Our vacuum pump's motor drives its shaft through a samarium-cobalt ring with two poles across its diameter. The ring is 31 mm outside, ground to h6, 24.06 mm in the bore and 28 mm long, and weighs 70 g. It is brittle and weak in tension, yet it runs at 33,000 rpm. Design the part that holds it together over its whole length, even if it cracks.

Steel rings 34 mm in diameter butt against both ends, and your part must run flush with them. The motor stator around it has a 34.8 mm bore, and the shaft can drop 0.15 mm sideways before its emergency bearings catch it. The magnet's field has to reach the stator and must not be short-circuited by your part. Surroundings are nitrogen at low pressure, and the rotor may reach 120 °C. We need 300 a year.

A brittle magnet survives spinning if it is squeezed beforehand, so this is a thin ring shrunk over it. A magnetic steel ring would lead part of the field round from pole to pole. Alloy 625 is non-magnetic and strong. I turn it from tube and grind the bore, because the fit is a matter of hundredths.

The bore is 30.96 mm, 0.04 mm under the magnet. That stretches the ring by 0.04/31 = 0.13%, or about 265 MPa, below a yield of about 415. At 220 °C the bore grows by 31 × 12.8e-6 × 200 = 0.08 mm and slips over the cold magnet.

The outside is 34 mm, flush with the neighbours and 0.4 mm from the stator. This leaves a 1.52 mm wall. Pieces of a cracked magnet would pull with 0.07 × 0.0138 × 3,456²/2π = 1,840 N, which adds 43 MPa over 1.52 × 28 mm. The sleeve's own 37 g pull with 0.037 × 0.0162 × 3,456²/2π = 1,140 N, another 27 MPa. That makes 335 MPa in all, still below yield. All edges have 0.3 mm chamfers.

The part in OpenSCAD (millimetres):

```openscad
// Magnet sleeve.

$fn = 96;

SHRINK = 0.01;

MOTOR_H = 24;
OVERHANG = 2;
STACK_R = 17;
MAGNET_R = 15.5;

edge = 0.3;

// A turned ring with its square corners broken.
module ring(inner, outer, height, edge) {
    rotate_extrude()
        polygon([
            [inner + edge, 0],
            [outer - edge, 0],
            [outer, edge],
            [outer, height - edge],
            [outer - edge, height],
            [inner + edge, height],
            [inner, height - edge],
            [inner, edge]
        ]);
}

ring(MAGNET_R - 2 * SHRINK, STACK_R, MOTOR_H + 2 * OVERHANG, edge);  // goes on at 220 C
```
